Two plates, 28 mm apart, form the yoke that carries a drone's camera; this is the front one, and it also holds the roll servo. From the roll axis, seen from the front with x right and z up, M2.5 screws hold the axle at 0, 0; spacers at −105, −24, at ±13.5, 0 and at 65, 0; the left bearing block at x −104.8, z −90 and −120; and the right one at x 109, z −24, −90 and −120. The servo's body, 40 × 20 mm, passes through at −54, −12, with four M4 screws 48 × 10 mm apart. The camera tilts about z −105 and needs x −97 to 92 free up to z −35. The yoke rolls 16.5° each way. A fixed hanger lies 24 mm above the axis and reaches over the plate up to 33 mm to either side of it. The servo's link works 21.5 mm in front of the plate's face. Loads are 21 N from the camera and 1.2 N m from the servo. 300 a year.

The camera needs the middle free, so the plate is an inverted U, 230 mm wide and 135 high, with a band 15 mm wide. It is laser-cut from 2 mm aluminium 6061-T6, countersunk and anodised.

Bent in its own plane, the band stays well below its yield of 276 MPa. A quarter of 21 N, 105 mm from the axis, gives 5.3 × 105 / 75 = 7 MPa in the plain band. The stalled servo loads its 17 mm horn with 70 N while the horn is square to its link. At the end of the roll the link's lever on the horn is down to 10.3 mm and the load is 116 N, 56 mm from the axis, which adds at most 116 × 56 / 75 = 87 MPa.

The link works 22.5 mm in front of the plate's middle, so it also twists the plate. If the band to the right of the servo took all of that, its shear would be 116 × 22.5 / (0.305 × 15 × 2²) = 143 MPa. With the 74 MPa of bending there, this makes √(74² + 3 × 143²) = 259 MPa at worst: still below yield, but not by much.

On the left the band deepens to z −26 to frame the servo. The opening is 40.5 × 20.5 mm, 0.25 mm clear all round, with 3.7 mm of metal left below it and 10.7 above. That is still 9 mm above the camera's space.

The top edge lies 9 mm over the axis, under the hanger. At full roll it rises to 19 mm where the hanger's cover ends, which leaves 5 mm; farther out the plate rises to 32 mm, but passes beside the hanger's arms. The outer corners are rounded to 40 mm, which takes metal away where the yoke rises most as it rolls. All ten M2.5 screws are countersunk, 5.6 mm across, so none of their heads stands proud of the face.

CAD program (OpenSCAD, mm):

```openscad
// Front yoke plate, seen from the front: x points right and y up from the roll axis, so y is the brief's z. The rear face is z = 0.

$fn = 192;
eps = 0.01;

CLEAR_2_5 = 2.7;
CLEAR_4 = 4.2;
PLATE_T = 2;
SERVO_L = 40;
SERVO_W = 20;
SERVO_CORNER = 1.5;
SERVO_PLAY = 0.5;
SERVO_OFFSET = 10;
SERVO_HOLES = [48, 10];
YOKE_HALF = 115;
YOKE_TOP = 9;
YOKE_BOTTOM = -126;
YOKE_BAND = 15;
YOKE_CORNER = 40;
YOKE_PATCH = [-24, -26];  // the corner of the roll servo's patch
YOKE_SPACERS = [[-105, -24], [-13.5, 0], [13.5, 0], [65, 0]];
YOKE_SINK_D = 5.6;
TILT_DROP = 105;
BLOCK_T = 10;
BEARING_BLOCK_X = -99.8;  // inner faces
SERVO_BLOCK_X = 104;
BEARING_BLOCK_SCREWS = [-15, 15];  // above the tilt axis
SERVO_BLOCK_SCREWS = [-15, 15, 81];
YOKE_SCREWS = [
    [0, 0],
    each YOKE_SPACERS,
    for (h = BEARING_BLOCK_SCREWS) [BEARING_BLOCK_X - BLOCK_T / 2, h - TILT_DROP],
    for (h = SERVO_BLOCK_SCREWS) [SERVO_BLOCK_X + BLOCK_T / 2, h - TILT_DROP]
];
ROLL_SERVO = [-44, -12];

inner = YOKE_HALF - YOKE_BAND;
under = YOKE_TOP - YOKE_BAND;
patch_r = 3;
end_r = 1;

// x, y and radius of each corner
OUTLINE = [
    [YOKE_HALF, YOKE_BOTTOM, end_r],
    [YOKE_HALF, YOKE_TOP, YOKE_CORNER],
    [-YOKE_HALF, YOKE_TOP, YOKE_CORNER],
    [-YOKE_HALF, YOKE_BOTTOM, end_r],
    [-inner, YOKE_BOTTOM, end_r],
    [-inner, YOKE_PATCH[1], patch_r],
    [YOKE_PATCH[0], YOKE_PATCH[1], patch_r],
    [YOKE_PATCH[0], under, patch_r],
    [inner, under, YOKE_CORNER - YOKE_BAND],
    [inner, YOKE_BOTTOM, end_r]
];

function xy(p) = [p[0], p[1]];
function unit(v) = v / norm(v);

// points of the arc that rounds the square corner p between its neighbours a and b
function corner_arc(a, p, b) =
    let (u = unit(xy(a) - xy(p)), v = unit(xy(b) - xy(p)), r = p[2], n = $fn / 4)
    [for (i = [0:n]) xy(p) + r * ((1 - sin(90 * i / n)) * u + (1 - cos(90 * i / n)) * v)];

module rounded_polygon(corners) {
    n = len(corners);
    polygon([for (i = [0:n - 1])
        each corner_arc(corners[(i + n - 1) % n], corners[i], corners[(i + 1) % n])]);
}

module servo_cutout() {
    translate([-SERVO_OFFSET, 0])
        offset(r = SERVO_CORNER)
            square([SERVO_L + SERVO_PLAY - 2 * SERVO_CORNER,
                    SERVO_W + SERVO_PLAY - 2 * SERVO_CORNER], center = true);
    for (sx = [1, -1], sy = [1, -1])
        translate([sx * SERVO_HOLES[0] / 2 - SERVO_OFFSET, sy * SERVO_HOLES[1] / 2])
            circle(d = CLEAR_4);
}

module countersunk_hole() {
    sink = (YOKE_SINK_D - CLEAR_2_5) / 2;
    translate([0, 0, -eps])
        cylinder(h = PLATE_T, d = CLEAR_2_5);
    translate([0, 0, PLATE_T - sink])
        cylinder(h = sink + eps, r1 = CLEAR_2_5 / 2, r2 = YOKE_SINK_D / 2 + eps);
}

difference() {
    linear_extrude(PLATE_T)
        difference() {
            rounded_polygon(OUTLINE);
            translate(ROLL_SERVO)
                servo_cutout();
        }
    for (p = YOKE_SCREWS)
        translate([p[0], p[1], 0])
            countersunk_hole();
}
```
